Background: a mill's grain hopper stands on three supports above the timber case. Two of them, left and right, are this part. Distances are from the hopper's upright axis, heights from the case's top board.

- The hopper's side slopes 38 degrees. At 172 mm out its outer face is 268 mm high, and two 7 mm holes lie there, 56 mm apart along the slope.
- The board has a pilot hole for an 8 mm coach screw 218 mm out. Another fitting starts at 246 mm.
- The left one also carries a fork's pivot: a 12 mm shank, level and parallel to the hopper's side, 182 mm out and 141 mm high. The fork's cheeks are 24.4 mm apart.
- A shaking tray reaches 95 mm out.
- Load 325 N down, half of 500 N of grain and 150 N of hopper; 60 N at the pivot.
- 300 a year, preferably from one pattern.

One pattern serves both sides if every leg has the pivot's eye; on the right it stays empty.

The leg is grey iron, sand cast with its parting along the middle plane, so foot, stem, eye and pad all draw both ways. The stem is about 16 x 22 mm with sides tapering at 14 degrees. At 325 N it carries about 1 MPa in compression and a few more in bending, so strength doesn't set its size.

Round the pivot it widens to 36 mm, with a 12 mm reamed bore. It is 22 mm thick there, which leaves 1.2 mm to each cheek of the fork.

The top pad lies on the hopper's slope and is milled flat. Two M6 holes tapped in its 10 mm take screws from inside the hopper, so no nuts are needed. The foot, 88 x 44 x 10 mm, ends 240 mm out, 6 mm short of the next fitting.

The part in FreeCAD (millimetres):

```python
"""Hopper leg, drawn as if under the hopper's front (-Y); a quarter turn about the hopper's axis brings it to the left or right."""

from math import cos, radians, sin, tan
import FreeCAD as App
import Part
from FreeCAD import Vector

STOCK, DRAFT = 2, 1.5
HOPPER_HALF = 318
HOPPER_KNEE = 382
SLOPE = 38
PAD_AT, PAD_PITCH, PAD_T = 172, 56, 10
LEG_X, LEG_T, FOOT_T, FOOT_SCREW = 182, 22, 10, 218
PIVOT_D = 12
FORK_Z = 141
RIGHT = Vector(1, 0, 0)


def hopper_z(half):
    """Height of the hopper's outside where it is twice `half` wide."""
    return HOPPER_KNEE - (HOPPER_HALF - half) * tan(radians(SLOPE))


def on_slope(half, up=0, out=0):
    """A place on the hopper's front slope, moved up along it and out of it; z points out."""
    s, c = sin(radians(SLOPE)), cos(radians(SLOPE))
    origin = Vector(0, -half - up * c - out * s, hopper_z(half) + up * s - out * c)
    return App.Placement(origin, App.Rotation(RIGHT, 180 - SLOPE))


def slope_yz(*where):
    origin = on_slope(*where).Base
    return origin.y, origin.z


def rounded(corners, radius, x, grow):
    """The outline through counterclockwise corners (y, z), rounded, then grown all round, at x."""
    points = [Vector(x, y, z) for y, z in corners]
    arcs = []
    for i, corner in enumerate(points):
        before = (corner - points[i - 1]).normalize()
        after = (points(i + 1) if callable(points) else points[(i + 1) % len(points)]) - corner
        after.normalize()
        n1, n2 = before.cross(RIGHT), after.cross(RIGHT)
        # Negative in a hollow corner
        r = radius if before.cross(after).x > 0 else -radius
        centre = corner - (n1 + n2) * (r / (1 + n1.dot(n2)))
        arcs.append([centre + n * (r + grow) for n in (n1, (n1 + n2).normalize(), n2)])

    edges = []
    for i, arc in enumerate(arcs):
        edges.append(Part.LineSegment(arcs[i - 1][2], arc[0]).toShape())
        edges.append(Part.Arc(*arc).toShape())
    return Part.Wire(edges)


def drafted(corners, width, radius=3, taper=DRAFT):
    """The right half of a side view (y, z), drawn out from the parting at x = 0."""
    # Spline sections, from a little behind the parting to the side
    sections = []
    for x in (-2, width / 2):
        sections.append(rounded(corners, radius, x, -x * tan(radians(taper))).toNurbs())
    body = Part.makeLoft(sections, True)
    behind = Part.makeBox(10, 1000, 1000, Vector(-10, -500, -500))
    return body.cut(behind)


def off_hopper():
    """The room of the hopper, which the pads are milled back from."""
    room = Part.makeBox(100, 200, 20, Vector(-50, -100, 0))
    room.Placement = on_slope(PAD_AT, 0, -20)
    return room


def leg_casting():
    inner = [(-158, 2), (-171, 70), (-174, 108), (18 - LEG_X, FORK_Z), (-172, 176), (-166, 225), slope_yz(PAD_AT, -9, 4)]
    outer = [slope_yz(PAD_AT, 9, 4), (-181, 225), (-188, 176), (-18 - LEG_X, FORK_Z), (-190, 108), (-188, 70), (-180, 2)]
    foot = drafted([(-152, -STOCK), (-152, FOOT_T), (-240, FOOT_T), (-240, -STOCK)], 46, 2)
    oval = Part.Ellipse(Vector(0, -196 + 46, 0), Vector(-22, -196, 0), Vector(0, -196, 0))
    foot = foot.common(Part.Face(Part.Wire(oval.toShape())).extrude(Vector(0, 0, FOOT_T + STOCK)))
    pad = drafted([slope_yz(PAD_AT, up, out) for up, out in ((-41, -STOCK), (41, -STOCK), (41, PAD_T), (-41, PAD_T))], 28, 2)

    # The leg is rounded into the top of the foot
    root = App.BoundBox(-1, -182.5, FOOT_T - 1, 12, -158.5, FOOT_T + 1)
    half = foot.fuse(drafted(inner + outer, LEG_T, 4, 14)).removeSplitter()
    half = half.makeFillet(2, [edge for edge in half.Edges if root.isInside(edge.BoundBox)])
    half = half.fuse(pad).removeSplitter()
    return half.fuse(half.mirror(Vector(0, 0, 0), RIGHT)).removeSplitter()


pad_screws = []
for up in (-PAD_PITCH / 2, PAD_PITCH / 2):
    screw = Part.makeCylinder(6 / 2, PAD_T + 2)
    screw.Placement = on_slope(PAD_AT, up)
    pad_screws.append(screw)
pivot = Part.makeCylinder((PIVOT_D + 0.03) / 2, 2 * LEG_T, Vector(-LEG_T, -LEG_X, FORK_Z), RIGHT)
foot_screw = Part.makeCylinder(9 / 2, FOOT_T + 2, Vector(0, -FOOT_SCREW, 0))

result = leg_casting().cut(off_hopper())
for hole in pad_screws + [pivot, foot_screw]:
    result = result.cut(hole)
result = result.removeSplitter()
Part.show(result)
```
